A flat filter cassette slides into a casing and is then drawn up against a ledge to seal it. One rail along each side guides and lifts it. The datum is the cassette's lower outer edge when raised; x outward, z up, mm.

- Cassette: 350 long and 80 high, with a rim that stops on the ledge at z 84.
- Two hand-turned M6 studs per rail come down from above at x 15, 260 apart about the middle of the casing's length, and end at z 8. Each pulls up to 1 kN.
- The studs must not be bent by the pull.
- Lift: 6. The deck lies at z −9.
- The casing's wall is at x 30; its length inside is 388.5.
- Dust, some damp, constant shaking.
- 200 a year.

A stud that pulls outside the cassette would tip a plain angle and bend itself. So the rail gets two feet: the cassette on the inner side and a heel on the outer, which meets the ledge at z 84 together with the cassette's rim. The stud at x 15 pulls between them.

I fold it from 3 mm S235. A lip reaches 12 mm under the cassette, and an upright 3 mm off its side guides it. A step at z 25 carries the two clinch nuts, and the heel rises at x 24 to 27, still 3 mm from the casing. The lip's 3 mm plus 6 mm of lift just fill the 9 mm over the deck. The nuts' 8.7 mm holes end 1.7 mm from the bends on both sides, and folding would pull them oval if they were cut to size in the flat. So the blank gets 4 mm pilot holes, which are drilled to size after folding and before plating, from below, where the drill passes the upright with over 4 mm to spare.

Per stud, the 1 kN is shared by the cassette's 4 mm wall, which stands on the lip at about x −2, and the heel, which takes 0.62 kN at 10.5 mm from the stud: 6.5 N m. The nut's 11 mm plus the 21 mm span, less the 8.7 mm hole, leave 23 mm of the step to carry that, with about 185 MPa. S235 yields at 235 MPa, so it holds, with about a quarter in hand. The length is 382 mm, so the rail carries the whole cassette and fits the casing. Zinc plating suits a surface that the cassette slides on.

The model, in FreeCAD:

```python
"""Filter rail."""

import FreeCAD as App
import Part
from FreeCAD import Vector

CLINCH_HOLE = {4: 5.4, 5: 6.4, 6: 8.7}

WAIST_Z = 533
FILTER_PACK = (500, 350, 80)
FILTER_RIM, FILTER_LIFT, FILTER_RAIL_T = (3.5, 4), 6, 3  # a rim round the seal stops on the ledge when the seal is squeezed by a third
FILTER_RAIL, FILTER_RAIL_L = (-12, 3, 24, 25), 382  # from the cassette's lower edge: the rail's inner edge, upright, heel and step
FILTER_Z = WAIST_Z + FILTER_RAIL_T + FILTER_LIFT
LEDGE_Z = FILTER_Z + FILTER_PACK[2] + FILTER_RIM[1]
FILTER_KNOB_X = 265
FILTER_KNOB_PITCH = 260


def rounded(corners, y):
    """Closed profile at y, from square corners (x, z, radius)."""
    points = [Vector(x, y, z) for x, z, r in corners]
    edges, starts, ends = [], [], []
    for k, (x, z, r) in enumerate(corners):
        p = points[k]
        start = p + (points[k - 1] - p).normalize() * r
        end = p + (points[(k + 1) % len(points)] - p).normalize() * r
        starts.append(start)
        ends.append(end)
    for k, (x, z, r) in enumerate(corners):
        if r:
            centre = starts[k] + ends[k] - points[k]
            middle = centre + (points[k] - centre).normalize() * r
            edges.append(Part.Arc(starts[k], middle, ends[k]).toShape())
        edges.append(Part.LineSegment(ends[k], starts[(k + 1) % len(points)]).toShape())
    return Part.Face(Part.Wire(edges))


FILTER_RAIL_NUTS = [(FILTER_KNOB_X - FILTER_PACK[0] / 2, s * FILTER_KNOB_PITCH / 2) for s in (1, -1)]


def make_filter_rail():  # about the cassette's lower edge; it guides and lifts it, and its heel meets the ledge as the cassette does, so that the studs are not bent
    inner, upright_x, heel, high = FILTER_RAIL
    top = LEDGE_Z - FILTER_Z
    t = FILTER_RAIL_T
    section = [
        (inner, 0, 0),
        (upright_x, 0, t),
        (upright_x, high, 2 * t),
        (heel, high, t),
        (heel, top, 0),
        (heel + t, top, 0),
        (heel + t, high - t, 2 * t),
        (upright_x + t, high - t, t),
        (upright_x + t, -t, 2 * t),
        (inner, -t, 0),
    ]
    rail = rounded(section, -FILTER_RAIL_L / 2).extrude(Vector(0, FILTER_RAIL_L, 0))
    for x, y in FILTER_RAIL_NUTS:  # 4 mm pilots in the blank, drilled to size after folding: so near the bends they would be pulled oval
        rail = rail.cut(Part.makeCylinder(CLINCH_HOLE[6] / 2, 8, Vector(x, y, high - 4)))
    return rail


result = make_filter_rail()
Part.show(result)
```
